Design the part that closes the open back of a small desk robot, 300 a year. Depths in mm are from the rear face, heights z from the desk.

- Opening: 41 wide, floor at z 2. Arcs: lower corners R9.5 about (±11, 11.5), flanks R29.36 about (∓8.86, 11.5), crown R16 about (0, 21.5).
- Seats at depth 3.2: two 5 wide ribs with 1.6 pilots, 7.6 deep, at (±15.4, 20), for 2 x 8 thread-forming screws with heads 3.8 x 1.66; two ribs 2 wide, 1.8 high, under the crown at 30° each side.
- USB-C socket 8.94 x 3.26, centred at z 12.63, mouth at depth 0.5. Plug grips measure up to 12.35 x 6.5.
- Circuit board edge, 36 wide, z 9.4 to 11, reaching depth 1.65; its bed, 20.6 wide, from z 4.1 up, reaches depth 2.65.
- A 1.8 sound hole in the crown, at depth 2.3, must stay open; let sound and warmth out here too.
- A thumb presses with 100 N at z 32.

The board's edge and the socket come so close to the rear face that a plain plate won't do. I print the cover in PLA, outer face down, 0.25 mm smaller than the opening all round.

The plate is 2.4 mm thick, with a rim 1.6 mm wide that reaches the seats at 3.2 mm. Pads meet the screw ribs, and a bar 5 mm high joins them against the thumb. The screw heads sink into 2 mm counterbores.

A flared groove leaves 1.4 mm of plate behind the board's edge, or 0.8 to 1 mm where the plug's recess overlaps it, so the two stay 0.25 mm apart. The port is 10 x 4.3 mm, with a funnel inside that finds the socket. Round it, a recess of 13.6 x 7.7 mm, 0.4 mm deep, brings the plug's grip within 0.1 mm of the mouth. One-layer steps behind the recesses let their floors print as straight bridges.

Five slots of 1.2 x 6 mm pass sound and warmth, and a 4 mm notch keeps the crown's hole open.

The model, in CadQuery:

```python
"""Rear cover."""

import math
import cadquery as cq

WIDTH = 45
HEIGHT = 39.5
CORNER_R, CROWN_R = 11.5, 18
BASE_HALF = WIDTH / 2 - CORNER_R
CROWN_Z = HEIGHT - CROWN_R
FLANK_R = (WIDTH / 2 + CROWN_R) / 2 + (CROWN_Z - CORNER_R) ** 2 / (WIDTH - 2 * CROWN_R)
CROWN_ANGLE = math.atan2(CROWN_Z - CORNER_R, FLANK_R - WIDTH / 2)  # where flank and crown meet
WALL = 2
PLAY, LEAD_IN, LAYER = 0.25, 0.4, 0.2
INSERT_INSET = WALL + PLAY  # the cover slides into the shell
CLEAR_D = 2.4
BOSS_D = 5
COVER_SCREW_X, COVER_SCREW_Z = 15.4, 20
COVER_SCREWS = [(side * COVER_SCREW_X, COVER_SCREW_Z) for side in (-1, 1)]
COVER_T, COVER_H, COVER_PAD_D, LIP_W = 2.4, 3.2, 6.8, 1.6
COVER_WEB, SOUND_NOTCH_W = 1.4, 4  # what is left behind the board's groove and the sound outlet's notch
COUNTERBORE_D, COUNTERBORE_DEPTH = 4.4, 2
GRILLE_W, GRILLE_H, GRILLE_PITCH, GRILLE_SLOTS, GRILLE_Z = 1.2, 6, 3, 5, 26
PORT_W, PORT_H, PORT_R = 10, 4.3, 1.8  # USB Type-C receptacle, with 0.5 all round
FUNNEL_DEPTH = 1.2
GRIP_W, GRIP_H, GRIP_R, GRIP_DEPTH = 13.6, 7.7, 1, 0.4  # USB Type-C plug overmould, 12.35 x 6.5 at most, with 0.6 all round
SLOT_PLAY = 0.3
BOARD_W = 36
BOARD_T = 1.6
BOARD_Z = 9.4
BOARD_TOP = BOARD_Z + BOARD_T
SLOT_W = BOARD_W + 2 * SLOT_PLAY
USB_H = 3.26
PORT_Z = BOARD_TOP + USB_H / 2


def across(y, z=0):
    """The plane parallel to the face at y, with its origin at height z. Its normal points to the front."""
    return cq.Workplane("XZ", origin=(0, y, z))


def outline(y, inset=0.0):
    """The body's section at y, moved inward by inset."""
    side = WIDTH / 2 - inset
    crown_x = (CROWN_R - inset) * math.cos(CROWN_ANGLE)
    crown_z = CROWN_Z + (CROWN_R - inset) * math.sin(CROWN_ANGLE)
    return (
        across(y)
        .moveTo(-BASE_HALF, inset)
        .lineTo(BASE_HALF, inset)
        .tangentArcPoint((side, CORNER_R), relative=False)
        .tangentArcPoint((crown_x, crown_z), relative=False)
        .tangentArcPoint((-crown_x, crown_z), relative=False)
        .tangentArcPoint((-side, CORNER_R), relative=False)
        .tangentArcPoint((-BASE_HALF, inset), relative=False)
        .close()
    )


def rounded(width, height, radius):
    """A rectangle with rounded corners."""
    return cq.Sketch().rect(width, height).vertices().fillet(radius)


# The outer face lies at y = 0 and the lip points to -y
cover = outline(0, INSERT_INSET).extrude(COVER_H).faces("|Y").edges().chamfer(LEAD_IN)

# Hollow, which leaves the lip, two pads that sit on the shell's ribs, and a bar between them
pads = (
    across(-COVER_T, COVER_SCREW_Z)
    .pushPoints([(side * (COVER_SCREW_X + WIDTH / 2) / 2, 0) for side in (-1, 1)])
    .slot2D(WIDTH / 2 - COVER_SCREW_X + COVER_PAD_D, COVER_PAD_D)
    .extrude(COVER_H)
)
bar = across(-COVER_T, COVER_SCREW_Z).rect(WIDTH, BOSS_D).extrude(COVER_H)
hollow = outline(-COVER_T, INSERT_INSET + LIP_W).extrude(COVER_H).cut(pads).cut(bar)
cover = cover.cut(hollow)

# Notch that keeps the sound outlet open
notch = (
    across(-COVER_WEB, HEIGHT - WALL)
    .circle(SOUND_NOTCH_W)
    .extrude(COVER_H)
    .intersect(
        across(-COVER_WEB, HEIGHT - WALL).rect(SOUND_NOTCH_W, 2 * SOUND_NOTCH_W).extrude(COVER_H)
    )
)
cover = cover.cut(notch)

# Flared groove for the board's rear edge
groove = BOARD_T / 2 + SLOT_PLAY
cover = cover.cut(
    cq.Workplane("YZ", origin=(0, -COVER_WEB, BOARD_Z + BOARD_T / 2))
    .polyline([
        (0, -groove),
        (0, groove),
        (COVER_WEB - COVER_H, groove + 2 * LEAD_IN),
        (COVER_WEB - COVER_H, -groove - 2 * LEAD_IN),
    ])
    .close()
    .extrude(SLOT_W / 2, both=True)
)

# Slots for the sounder's chirp and the board's warmth
cover = (
    cover.copyWorkplane(across(0, GRILLE_Z))
    .rarray(GRILLE_PITCH, 1, GRILLE_SLOTS, 1)
    .slot2D(GRILLE_H, GRILLE_W, 90)
    .cutBlind(COVER_T)
)

# Port, and the recess for the plug's grip
cover = cover.cut(
    across(0, PORT_Z).placeSketch(rounded(PORT_W, PORT_H, PORT_R)).extrude(COVER_T)
)
cover = cover.cut(
    across(0, PORT_Z).placeSketch(rounded(GRIP_W, GRIP_H, GRIP_R)).extrude(GRIP_DEPTH)
)

# Funnel inside the port, which leads the cover over the socket
funnel = (
    across(FUNNEL_DEPTH - COVER_T, PORT_Z)
    .placeSketch(
        rounded(PORT_W, PORT_H, PORT_R),
        rounded(
            PORT_W + 2 * FUNNEL_DEPTH, PORT_H + 2 * FUNNEL_DEPTH, PORT_R + FUNNEL_DEPTH
        ).moved(cq.Location(cq.Vector(0, 0, FUNNEL_DEPTH))),
    )
    .loft(ruled=True)
)
cover = cover.cut(funnel)

cover = (
    cover.copyWorkplane(cq.Workplane("ZX"))
    .pushPoints([(z, x) for x, z in COVER_SCREWS])
    .cboreHole(CLEAR_D, COUNTERBORE_D, COUNTERBORE_DEPTH)
)

# Two steps of one layer behind each recess, so that its floor prints as straight bridges
cover = cover.copyWorkplane(across(-GRIP_DEPTH, PORT_Z)).rect(PORT_W, GRIP_H).cutBlind(LAYER)
bridges = (
    across(-COUNTERBORE_DEPTH)
    .pushPoints(COVER_SCREWS)
    .circle(COUNTERBORE_D / 2)
    .extrude(LAYER)
    .intersect(across(-COUNTERBORE_DEPTH, COVER_SCREW_Z).rect(WIDTH, CLEAR_D).extrude(LAYER))
)
cover = cover.cut(bridges)
cover = cover.copyWorkplane(across(-GRIP_DEPTH, PORT_Z)).rect(PORT_W, PORT_H).cutBlind(2 * LAYER)
cover = (
    cover.copyWorkplane(across(-COUNTERBORE_DEPTH))
    .pushPoints(COVER_SCREWS)
    .rect(CLEAR_D, CLEAR_D)
    .cutBlind(2 * LAYER)
)

result = cover
```
